One thumb movement has to control four spring-opened drone arms. Datum: the body's axis, Z from the ground; in each arm's frame x points outward along the arm and y anticlockwise. Seen from above, angles run anticlockwise from +X, and the open arms point to −45, 45, 135 and 225°.

- Running space: Z 231 to 234.6, inside radius 38.1. The cap's front notch spans 14.65° either side of −Y, with its floor at radius 35.
- Three places, turning clockwise: at 0° the catches are free; at 8.5° they are drawn back at least 2.8 mm; at 12.5° the folded arms are held.
- Each catch has an upright lug, x 29.25 to 32, front face at y −9.3, top at Z 230.8. It slides along y.
- Folded tails: inner faces at x 30, y ±5.1, up to Z 229.3. Each pushes inward with about 8 N. A fixed post stands behind, at radius 27.4.
- Fixed ball plunger, 2.5 mm ball, pressing up at radius 34.4, −101°.

It runs dry. 200 a year.

Slider, four dogs and four fingers must move together, so they are one PA12 powder print. It lies flat in the printer, so that the running rim stays round.

The rim is 3.1 mm high and 37.85 mm in radius, which leaves 0.25 mm above, below and outside. The dogs' inner corners sit at radius 32.5. Over 8.5° they move from y −7.9 to −12.4 and draw each catch back 3.1 mm. The dogs are raked, so that the corner pushes straight back instead of wedging the catch sideways.

Each finger reaches 1.6 mm behind its folded tail, and 1.0 mm of that bears on it; the rest is a lead-in. It lies 0.2 mm from the fixed post, so the post takes the 8 N and the finger is only squeezed.

Three 120° notches, 0.58 mm deep, meet the plunger at 0, 8.5 and 12.5°. The slider spans 16.8°, has ribs for the thumb and stops on the sides of the cap's notch.

CAD program (FreeCAD, mm):

```python
"""Lock ring. Slider, four dogs and four fingers in one, drawn at its right-hand end."""

import math
import FreeCAD as App
import Part
from FreeCAD import Vector

R = 39.5  # outside of the body, and of the slider
PLAY = 0.25
RING_Z = 231
TOP_Z = 245
ARMS = (-45, 45, 135, 225)  # front right, rear right, rear left, front left
HINGE_R = 35
KNUCKLE_R = 5
KEEPER_R = 25
CAP_CHAMFER = 4.6
NOTCH_R = 35
LOCK_TURN, FREE_TURN = 12.5, 8.5
RING_IN_R, RING_OUT_R, RING_H = 34.8, 37.85, 3.1
RING_UNDER = RING_Z + PLAY
SLIDER_HALF_ANGLE, SLIDER_RIBS, SLIDER_TOP_Z = 8.4, 6, 244
DOG_R, DOG_ANGLES, DOG_Z = (32.5, 35.5), (-14, -10), 228  # one for each catch
FINGER_R, FINGER_Y, FINGER_Z = 27.6, (3.5, 6.5), 227  # one for each folded tail
DETENT_R, DETENT_ANGLE, DETENT_W, DETENT_DEPTH = 34.4, -101, 2, 0.58  # 120 degree notches
PLUNGER_BALL = 2.5
ORIGIN, Z_AXIS = Vector(0, 0, 0), Vector(0, 0, 1)


def polar(r, angle, z=0.0):
    """A point at radius r in that direction."""
    return Vector(r * math.cos(math.radians(angle)), r * math.sin(math.radians(angle)), z)


def block(x, y, z):
    """A box between two values of each coordinate."""
    return Part.makeBox(x[1] - x[0], y[1] - y[0], z[1] - z[0], Vector(x[0], y[0], z[0]))


def turned(piece, angle):
    return piece.rotated(ORIGIN, Z_AXIS, angle)


def four(piece, angle=0.0):
    """Copies of a feature that is drawn on +X, one at each of the arms."""
    return [turned(piece, arm + angle) for arm in ARMS]


def polygon(points):
    return Part.Face(Part.makePolygon(points + points[:1]))


def sector(inner, outer, start, end, z):
    middle = (start + end) / 2
    a, b, c = [polar(inner, angle, z) for angle in (start, middle, end)]
    d, e, f = [polar(outer, angle, z) for angle in (start, middle, end)]
    return Part.Face(Part.Wire([
        Part.LineSegment(a, d).toShape(),
        Part.Arc(d, e, f).toShape(),
        Part.LineSegment(f, c).toShape(),
        Part.Arc(c, b, a).toShape(),
    ]))


top, face, (near, far) = RING_UNDER + RING_H, HINGE_R - KNUCKLE_R - 0.03, FINGER_Y

dog = sector(*DOG_R, *DOG_ANGLES, DOG_Z).extrude(Vector(0, 0, top - DOG_Z))
# raked: its inner corner pushes the catch straight back, close to the catch's own spring
rake = turned(block((-4, 4), (-3, 0), (0, RING_UNDER - DOG_Z)), LOCK_TURN)
dog = dog.cut(rake.translated(polar(DOG_R[0], DOG_ANGLES[0], DOG_Z)))

# drawn with the slider at the left, behind the folded tail
finger = polygon([
    Vector(KEEPER_R, near, FINGER_Z),
    Vector(face - 0.4, near, FINGER_Z),
    Vector(face, near + 0.6, FINGER_Z),
    Vector(face, far, FINGER_Z),
    Vector(KEEPER_R, far, FINGER_Z),
]).extrude(Vector(0, 0, top - FINGER_Z))
finger = finger.fuse(block((KEEPER_R, RING_IN_R + 1), (near + 0.6, far), (RING_UNDER, top)))
finger = finger.cut(Part.makeCylinder(FINGER_R, top + 1)).removeSplitter()

middle, pitch = -90 + LOCK_TURN / 2, 2 * SLIDER_HALF_ANGLE / SLIDER_RIBS
slider = polygon([
    Vector(NOTCH_R + 0.3, 0, RING_UNDER),
    Vector(R, 0, RING_UNDER),
    Vector(R, 0, TOP_Z - CAP_CHAMFER),
    Vector(NOTCH_R + 0.9, 0, SLIDER_TOP_Z),
    Vector(NOTCH_R + 0.3, 0, SLIDER_TOP_Z),
]).revolve(ORIGIN, Z_AXIS, 2 * SLIDER_HALF_ANGLE)
groove = turned(block((-0.625, 0.625), (-0.625, 0.625), (RING_UNDER, SLIDER_TOP_Z)), 45)
groove = groove.translated(Vector(R + 0.15, 0, 0))
for i in range(SLIDER_RIBS + 1):
    slider = slider.cut(turned(groove, i * pitch))

notch_x = DETENT_R - PLUNGER_BALL / 2
notch = polygon([
    Vector(notch_x, -DETENT_W / 2, RING_UNDER),
    Vector(notch_x, DETENT_W / 2, RING_UNDER),
    Vector(notch_x, 0, RING_UNDER + DETENT_DEPTH),
]).extrude(Vector(PLUNGER_BALL, 0, 0))

base = Vector(0, 0, RING_UNDER)
lock = Part.makeCylinder(RING_OUT_R, RING_H, base).cut(Part.makeCylinder(RING_IN_R, RING_H, base))
pad = sector(DETENT_R - 2.2, RING_IN_R + 1, DETENT_ANGLE - 4, DETENT_ANGLE + LOCK_TURN + 4, RING_UNDER)
lock = lock.fuse(pad.extrude(Vector(0, 0, RING_H))).removeSplitter()
lock = lock.multiFuse(four(dog) + four(finger, angle=LOCK_TURN)).removeSplitter()
lock = lock.fuse(turned(slider, middle - SLIDER_HALF_ANGLE)).removeSplitter()
for turn in (0, FREE_TURN, LOCK_TURN):
    lock = lock.cut(turned(notch, DETENT_ANGLE + turn))

result = lock
Part.show(result)
```
